Mains power enters a drain pump through two of these, so 1,000,000 are needed a year. Outside the motor's plastic casing each must offer a standard 6.3 × 0.8 mm blade to DIN 46244, at 45° to the casing's outer face, and take an 80 N push along the blade as the receptacle goes on. Measured inwards from that face, the part ends in a bobbin pocket 3.56 × 0.76 mm, between 11 and 15 mm deep; a thin copper wire has to be soldered to it between the pocket and the face, before the casing is moulded round it.

The blade standard fixes the thickness, so the whole tab is stamped from 0.8 mm C260 brass strip, bent once and tinned for solder and contact.

The stem is 3.6 mm wide and 4 mm long, slightly larger than its pocket, and presses in to hold the tab while the wire is fitted. A waist 1.6 mm long keeps the wrapped wire in place for soldering. Nearer the face, a 1.6 mm hole fills with plastic and keys the tab against push and pull.

The bend has a 1 mm inner radius and starts 0.8 mm outside the casing. That keeps the lever of the 80 N push to about 1 mm. The neck then sees 78 N mm / 0.67 mm³ = 116 MPa in bending, or about 130 MPa with the direct load, so the strip should be half-hard, not soft.

The blade is 9.5 mm long, with cropped corners and a latching hole.

CAD program (FreeCAD, mm):

```python
"""Terminal tab."""

import math

import FreeCAD as App
import Part
from FreeCAD import Vector

SHEET, SHEETS, STACK_Z = 0.5, 50, 11.5  # the motor's steel core: sheet thickness, number of sheets and the height where it starts; the bobbins are centred on it
STACK = SHEET * SHEETS
COIL_Z = STACK_Z + STACK / 2
BLOCK_Z = (16, 23)
TAB_W = 6.3
TAB_T = 0.8
TAB_Z, TAB_ANGLE, TAB_NECK, TAB_BEND, BLADE, TAB_HOLE = 58, 45, 0.8, 1, 9.5, 1.6
STEM_L = 4
STEM_W = 3.6
TANG_KEY = 2.2
WAIST = 1.6
WAIST_Z = 49.5
STEM_Z = COIL_Z + BLOCK_Z[1] - STEM_L
TANG_L = TAB_Z - STEM_Z


def bend_point(radius, angle):
    a = math.radians(angle)
    return Vector(TAB_NECK + radius * math.sin(a), -TAB_W / 2, TAB_BEND + TAB_T - radius * math.cos(a))


# Along x: stem in the bobbin, waist that the wire is wrapped and soldered on, hole that keys it in the casing, and the blade, bent up
cos, sin = math.cos(math.radians(TAB_ANGLE)), math.sin(math.radians(TAB_ANGLE))
outer = [bend_point(TAB_BEND + TAB_T, a) for a in (0, TAB_ANGLE / 2, TAB_ANGLE)]
inner = [bend_point(TAB_BEND, a) for a in (TAB_ANGLE, TAB_ANGLE / 2, 0)]
along = Vector(BLADE * cos, 0, BLADE * sin)
tip = outer[2] + along
start = Vector(-TANG_L, -TAB_W / 2, 0)
end = Vector(-TANG_L, -TAB_W / 2, TAB_T)
profile = Part.Wire([
    Part.makeLine(start, outer[0]),
    Part.Arc(*outer).toShape(),
    Part.makeLine(outer[2], tip),
    Part.makeLine(tip, inner[0] + along),
    Part.makeLine(inner[0] + along, inner[0]),
    Part.Arc(*inner).toShape(),
    Part.makeLine(inner[2], end),
    Part.makeLine(end, start),
])
tab = Part.Face(profile).extrude(Vector(0, TAB_W, 0))

for middle, length in ((STEM_L / 2 - TANG_L, STEM_L), (WAIST_Z - TAB_Z, WAIST)):
    for y in (-STEM_W / 2 - 2, STEM_W / 2):
        tab = tab.cut(Part.makeBox(length, 2, 2 * TAB_T, Vector(middle - length / 2, y, -TAB_T)))
tab = tab.cut(Part.makeCylinder(TAB_HOLE / 2, TAB_T, Vector(-TANG_KEY, 0, 0)))

blade = App.Placement(Vector(tip.x, 0, tip.z), App.Rotation(Vector(0, 1, 0), -TAB_ANGLE))
corners = []
for y in (-TAB_W / 2, TAB_W / 2):
    corner = Part.makeBox(1.4, 1.4, TAB_T, Vector(-0.7, -0.7, 0))
    corners.append(corner.rotated(Vector(0, 0, 0), Vector(0, 0, 1), 45).translated(Vector(0, y, 0)))
hole = Part.makeCylinder(TAB_HOLE / 2, TAB_T, Vector(-4, 0, 0))
cuts = Part.makeCompound(corners + [hole])
cuts.Placement = blade

result = tab.cut(cuts).removeSplitter()
Part.show(result)
```
